- Load-carrying part of a drive tray's front lever. 500,000 a year.
- Datum, mm: face's left edge x, face y, mid-height z. Height within ±13.2.
- Ø3 pin at x 99.5, y 9.2, between steel faces z ±11.9. Opens 58°.
- Shut: draws the tray rearward by pressing forward on wall edges at y 9.2, from x 106.1, z −5.9 and 7.9; 100 N, perhaps all on one. Passes 2.8 high slots. Open: what passed the slots is back inside x 105.1.
- Opening: pushes off the wall's front edge, x 106.1, y 5, for 4 mm.
- Open stop: rail edge x 104.3–105.1, y 7; 195 N.
- Catch nose holds it: rear face y 5.8, to x 34.3, z ±1.5.
- Plastic insert between, z ±11.1, on Ø2 studs with 4.8×0.9 heads at (35.8, 3.3) and (93.3, 3.3), above and below.
- Spring coil Ø4.6 on the pin; Ø0.6 leg leftward at z −2.

So many working faces lie close round one pivot that casting is the natural way. I use hot-chamber die-cast zinc, nickel-plated, with the pivot holes reamed in line to 3.1 mm.

Two bars, 1.75 mm thick, span the front and leave the middle free for the insert. A post across their left ends gives the catch its hold.

The claws are 1.8 mm thick and deepen toward the hub. With 100 N on one claw near its tip, the root at x 104 is 3.6 mm deep and sees about 93 MPa. They reach x 108.4 shut and swing back to about x 104 at 58 degrees.

The heel's square corner at x 105, y 2.7 clears the wall when shut. As the lever opens it meets the edge and gives 4.1 mm of push on a wall 1 mm thick, less on a thinner one. A pad on the web is angled to lie flat on the rail's edge at full opening. Thrust pads leave 0.2 mm to each flange, and a groove takes the spring's leg.

CAD program (CadQuery, mm):

```python
"""Lever frame."""

from math import cos, radians, tan
import cadquery as cq

HALF = 13                       # half the frame's height
CAST_DRAFT = 1.5
T = 0.8
CLAW_X, CLAW_KNEE, CLAW_T, CLAWS_Z = 108.4, 12.2, 1.8, (-5.9, 7.9)
CLAW_BACK, CLAW_GUSSET = 13.2, 2    # the root deepens toward the hub
RIGHT = 104.3
FLANGE_Z = 12.7
SIDE_Y = 7
SLANT = 30
PLAY = 0.2
NOSE_Y = 5.8
PIVOT, OPEN = cq.Vector(99.5, 9.2, 0), 58
BAR_FRONT, BAR_BACK, BAR_Z, BAR_DRAFT = -0.5, 7.4, 11.25, 1
TIP_X, CORNER_X = 28.8, 101
HEEL_X, HEEL_Y, HEEL_SET = 105, 2.7, 4.2                    # the heel's shoulder pushes off the wall's front edge; its 45 degree face, from the pivot
WEB_X, WEB_FRONT, WEB_BACK = 87, 5.8, 7.6
POST_X, POST_Y, POST_BACK = 36, NOSE_Y + 0.05, 7.3
HUB_R, PAD_D, PAD_Z, BORE_D = 2.9, 4.8, FLANGE_Z - T - PLAY, 3.1
EARS_Z = (CLAWS_Z[0] + CLAW_T / 2, CLAWS_Z[1] - CLAW_T / 2)
STUDS = ((35.8, 3.3), (93.3, 3.3))
STUD_HOLE = 1.9
STUD_HEAD_D = 4.8
STUD_HEAD_H = 0.9
INSERT_Y = 0.3
INSERT_WALL = 1.6
COIL_R = 2
COIL_WIRE = 0.6
COIL_Z = -2
OPENED = cq.Location(PIVOT) * cq.Location((0, 0, 0), (0, 0, 1), -OPEN)
OPEN_PAD = [(OPENED * cq.Location(cq.Vector(x, SIDE_Y, 0) - PIVOT)).toTuple()[0][:2] for x in (RIGHT - 0.2, RIGHT + T + 0.4)]


def plan(z):
    return cq.Workplane("XY", origin=(0, 0, z))


def slant(y):
    """x of the lever's slanted tip."""
    return TIP_X + (y - BAR_FRONT) * tan(radians(SLANT))


def heel(y, back=0.0):
    """The point at y on the heel's 45 degree face, or on a face set back from it."""
    return PIVOT.x + PIVOT.y - y - (HEEL_SET + back) / cos(radians(45)), y


def web_outline():
    """The web that joins the lever's bars."""
    thick, nose = WEB_BACK - WEB_FRONT, INSERT_Y + INSERT_WALL + PLAY
    return [(WEB_X, WEB_FRONT), heel(WEB_FRONT, thick), heel(nose, thick), (heel(HEEL_Y)[0], nose), heel(HEEL_Y), heel(WEB_BACK), (WEB_X, WEB_BACK)]


def drafted(outline, z0, z1):
    """A convex outline at z0 that narrows toward z1."""
    return plan(z0).polyline(outline).close().extrude(z1 - z0, taper=CAST_DRAFT)


def gap(y0, y1, z0, z1):
    """A drafted gap across the whole lever, from z0 to z1 at y0 and narrower at y1."""
    inset = abs(y1 - y0) * tan(radians(BAR_DRAFT))
    return (
        cq.Workplane("YZ")
        .polyline([(y0, z0), (y0, z1), (y1, z1 - inset), (y1, z0 + inset)])
        .close()
        .extrude(CLAW_X + 2)
    )


def hub(z):
    """Outline of the hub, with its neck toward the web."""
    return (
        cq.Workplane(cq.Plane((PIVOT.x, PIVOT.y, z), (1, 1, 0), (0, 0, 1)))
        .moveTo(-5, -HUB_R)
        .lineTo(0, -HUB_R)
        .threePointArc((HUB_R, 0), (0, HUB_R))
        .lineTo(-5, HUB_R)
        .close()
    )


def lever_ear(z, up, stock):
    """Hub and web from an ear's inner face at z out to the bar."""
    inner = up * z
    web = web_outline()
    plate = [web[0], heel(WEB_FRONT), web[5], web[6]]
    shank = [heel(WEB_BACK, WEB_BACK - WEB_FRONT), *web[2:6]]
    ear = (
        drafted(plate, inner, BAR_Z)
        .union(drafted(shank, inner, BAR_Z))
        .union(hub(inner).extrude(BAR_Z - inner, taper=CAST_DRAFT))
    )
    root = plan(inner).polyline(web).close().extrude(-stock).union(hub(inner).extrude(-stock))
    ear = ear.union(root)
    return ear if up > 0 else ear.mirror("XY")


reamed = True

stock = 0.2                                 # taken off again by the drafted gaps

# bar
shaft = [(TIP_X, BAR_FRONT), (heel(HEEL_Y, 0.2)[0], BAR_FRONT), heel(1, 0.2), heel(BAR_BACK, 0.2), (slant(BAR_BACK), BAR_BACK)]
shoulder = [(WEB_X, BAR_FRONT), (CORNER_X, BAR_FRONT), (HEEL_X, BAR_FRONT + (HEEL_X - CORNER_X) * tan(radians(SLANT))),
            (HEEL_X, HEEL_Y), (WEB_X, HEEL_Y)]
bar = drafted(shaft, BAR_Z - stock, HALF).union(drafted(shoulder, BAR_Z - stock, HALF))
bar = bar.edges("not(<Z or >Z)").fillet(0.4)
bar = bar.faces(">Z").edges().chamfer(0.25)
bar = (
    bar.copyWorkplane(plan(HALF))
    .pushPoints(STUDS)
    .cboreHole(STUD_HOLE, STUD_HEAD_D + 2 * PLAY, STUD_HEAD_H)
)
frame = bar.union(bar.mirror("XY")).cut(gap(BAR_FRONT, BAR_BACK, -BAR_Z, BAR_Z))

# both claws, parted by the gap below
claws = (
    plan(EARS_Z[0] - CLAW_T)
    .polyline([(PIVOT.x, PIVOT.y), (PIVOT.x + 1.5, PIVOT.y - CLAW_GUSSET), (RIGHT - 0.3, PIVOT.y), (CLAW_X, PIVOT.y), (CLAW_X, PIVOT.y + 1.5),
               (RIGHT + 1.5, CLAW_KNEE), (PIVOT.x + 3.5, CLAW_BACK), (PIVOT.x, CLAW_BACK), (PIVOT.x - 1.8, PIVOT.y + 1.8)])
    .close()
    .extrude(CLAWS_Z[1] - CLAWS_Z[0] + CLAW_T)
    .edges("|Z")
    .filter(lambda e: e.Center().x > RIGHT)
    .fillet(0.7)
)
frame = frame.union(claws)

for up, z in zip((-1, 1), EARS_Z):      # ears with thrust pads
    pad = plan(up * BAR_Z).moveTo(PIVOT.x, PIVOT.y).circle(PAD_D / 2).extrude(up * (PAD_Z - BAR_Z))
    frame = frame.union(lever_ear(z, up, 1.5 * stock)).union(pad)
frame = frame.cut(gap(CLAW_BACK, 0, *EARS_Z))

# web, with the pad that stops the open lever
web = plan(EARS_Z[0]).polyline(web_outline()).close().extrude(EARS_Z[1] - EARS_Z[0])
stop = (
    plan(EARS_Z[0])
    .polyline([heel(OPEN_PAD[0][1] + 0.5), web_outline()[2], (OPEN_PAD[1][0], web_outline()[2][1]), *OPEN_PAD[::-1]])
    .close()
    .extrude(EARS_Z[1] - EARS_Z[0])
)
frame = frame.union(web.union(stop))

# post that the catch holds
post = (
    plan(0)
    .polyline([(slant(POST_Y) + 0.1, POST_Y), (POST_X, POST_Y), (POST_X, POST_BACK), (slant(POST_BACK) + 0.3, POST_BACK)])
    .close()
    .extrude(BAR_Z, both=True)
)
frame = frame.union(post)

if reamed:
    frame = frame.cut(plan(0).moveTo(PIVOT.x, PIVOT.y).circle(BORE_D / 2).extrude(HALF, both=True))

# groove for the spring's leg
groove_y = PIVOT.y - COIL_R - COIL_WIRE / 2
groove = (
    plan(COIL_Z)
    .moveTo((WEB_X + PIVOT.x) / 2, (groove_y + WEB_BACK) / 2)
    .rect(PIVOT.x - WEB_X, WEB_BACK - groove_y)
    .extrude(1, both=True)
)
frame = frame.cut(groove)

result = frame
```
